Switch leads on a pneumatic axis lie in a groove along its 506 mm aluminium barrel. Something must close that groove.

- Groove, measured from the barrel's outer face: mouth 4.6 mm wide through a lip 1.5 mm thick, then 6.4 mm wide down to a floor 3.5 mm deep.
- An end cap stands at each end of the barrel and closes the groove there.
- The switches clamp on the barrel outside the groove, so a lead comes in through the mouth and leaves through it too.
- Leave room inside for one lead of 2.3 mm diameter.
- Users open and close it by hand, without tools, whenever they move a switch.
- Indoors, 5 to 50 °C, paper dust. It carries no load.
- 1,000 a year, with other barrel lengths to follow.

The section is constant and the length will vary, so this is a soft TPE extrusion cut to 49 mm, ten pieces for each barrel.

One strip as long as the barrel would leave a 2.3 mm lead no way in or out: it would fill the whole mouth, and the caps close the ends. The ten pieces take up 490 mm of the 506 mm. They leave 16 mm free, which the user shares out by hand as two 8 mm openings, one at the joint nearest the switch and one where the lead leaves.

Two legs hold the strip. Each is 0.7 mm thick at the mouth and has a 0.4 mm barb that catches behind the 1.5 mm lip. Over the barbs it measures 5.4 mm, against a 4.6 mm mouth, so the legs bend inward as it is pressed in. The 6.4 mm groove lets them spring out again. They reach 3.2 mm down and stay off the floor.

The 3.2 mm between the legs is the lead's room. It also lets the strip close over a lead: with the lead between the barbs, 2.3 + 2 × 1.1 makes 4.5 mm, which passes the 4.6 mm mouth. Legs 1 mm thick would make it 5.1 mm, 0.5 mm more than the mouth, and the rubber would have to be squeezed through. The head is 7 mm wide and covers the mouth by 1.2 mm on each side against dust. It is crowned to 1 mm and thins to 0.4 mm at its edges.

CAD program (build123d, mm):

```python
"""Cover strip."""

from build123d import *

STROKE = 350
DEAD_L = 200  # length over the caps, less the stroke
CAP_L = 22
BARREL_L = STROKE + DEAD_L - 2 * CAP_L
T_NECK = 4.6
T_LIP = 1.5
STRIP_PIECES, STRIP_OPENING = 10, 8  # for each barrel; two openings let the lead in and out
STRIP_L = (BARREL_L - 2 * STRIP_OPENING) / STRIP_PIECES  # one piece
COVER_STRIP_W, COVER_STRIP_H = 7, 1
COVER_STRIP_LEG, COVER_STRIP_BARB, COVER_STRIP_DEEP = 0.7, 0.4, 3.2  # the legs pass the mouth with a 2.3 lead between them
PLUS_X = (1, 0, 0)


def cover_strip_section():
    """About the barrel's outer face: a crowned head and two barbed legs."""
    leg = T_NECK / 2
    with BuildSketch() as section:
        with BuildLine():
            Polyline((0.4, COVER_STRIP_W / 2), (0, COVER_STRIP_W / 2), (0, leg), (-T_LIP, leg), (-T_LIP, leg + COVER_STRIP_BARB), (-T_LIP - 0.4, leg + COVER_STRIP_BARB),
                     (-COVER_STRIP_DEEP, leg - 0.3), (-COVER_STRIP_DEEP, leg - COVER_STRIP_LEG), (0, leg - COVER_STRIP_LEG), (0, 0))
            mirror(about=Plane.XZ)
            ThreePointArc((0.4, COVER_STRIP_W / 2), (COVER_STRIP_H, 0), (0.4, -COVER_STRIP_W / 2))
        make_face()
    return section.sketch


with BuildPart() as strip:
    extrude(Plane.YZ * cover_strip_section(), STRIP_L / 2, dir=PLUS_X, both=True)

result = strip.part
```
